- Runner along one side of a drone's landing gear, joining the front and rear legs at their feet.
- Datum: the runner's middle.
- Each foot is a 20 mm long sleeve, reamed 8 mm, centred 163 mm from the middle. The sleeves are 12 mm outside and touch the ground first.
- An M3 cone-point set screw in each foot, 158 mm from the middle, comes from the craft's inner side, 11.3° below level. It must hold the runner along and about its axis.
- Soft caps, 9 mm deep inside, are pushed on the ends.
- Loads: a hard landing spreads the feet with 37 N; standing on a ridge at mid-span puts 15 N there.
- Used on grass and gravel. 2,000 a year.

This is a tie first and a beam second, and both loads are small. Drawn 6061-T6 tube of 7.94 mm with a 0.9 mm wall fits the 8 mm sleeves. The 37 N pull gives 2 MPa. On a ridge, 15 N x 326 mm / 4 on 31.6 mm³ is 39 MPa, so a heavier wall would only add mass.

It is sawn to 365 mm. That leaves 9.5 mm beyond each foot, just enough for a cap 9 mm deep.

For the set screws a 2 mm hole goes right through the near wall, because 0.9 mm is too thin for a blind spot. The cone point sits on the hole's edge and fixes the tube both ways. Both holes face the same side, so one clamping drills them. The outer edges are chamfered by 0.3 mm to slide through the sleeves and into the caps.

CAD program (FreeCAD, mm):

```python
"""Skid, along z from one end, so that its middle is at z = 182.5; +y is up, and -x faces the craft's inner side."""

import math
import FreeCAD as App
import Part
from FreeCAD import Vector

LEAD_IN = 0.3
ROD_D = 7.938
GEAR_WALL = 0.9
SKID_L = 365
STRUT_L = 260
BOOM_Y = 111
SPLAY, RAKE = 55, 52  # how far a leg's foot stands out from its top, sideways and lengthways
UPPER_NECK, LOWER_NECK = 17, 9
SPOT_D = 2
LOWER_SET_AT = -5
LEG = UPPER_NECK + STRUT_L + LOWER_NECK
LEG_RISE = math.sqrt(LEG**2 - SPLAY**2 - RAKE**2)


def drill(shape, d, depth, start, way):
    """Cuts a blind hole with its 118 degree point into the shape, from start along way."""
    point = d / 2 / math.tan(math.radians(59))
    shape = shape.cut(Part.makeCylinder(d / 2, depth, start, way))
    return shape.cut(Part.makeCone(d / 2, 0, point, start + way * depth, way))


def tube(d, wall, length, outside=0, inside=0):
    """A tube along z from 0, with these chamfers at both ends."""
    part = Part.makeCylinder(d / 2, length).cut(Part.makeCylinder(d / 2 - wall, length))
    for size, radius in ((outside, d / 2), (inside, d / 2 - wall)):
        if size:
            rims = [e for e in part.Edges if isinstance(e.Curve, Part.Circle) and abs(e.Curve.Radius - radius) < 1e-3]
            part = part.makeChamfer(size, rims)
    return part


def skid_spots():
    way = Vector(-LEG_RISE, -SPLAY, 0).normalize()
    return [(SKID_L / 2 + side * (BOOM_Y + RAKE + LOWER_SET_AT), way) for side in (1, -1)]


wall = GEAR_WALL
length = SKID_L
spots = skid_spots()
deep = ROD_D / 2

rod = tube(ROD_D, wall, length, LEAD_IN)
for along, way in spots:
    rod = drill(rod, SPOT_D, deep, way * (ROD_D / 2) + Vector(0, 0, along), way * -1)

result = rod
Part.show(result)
```
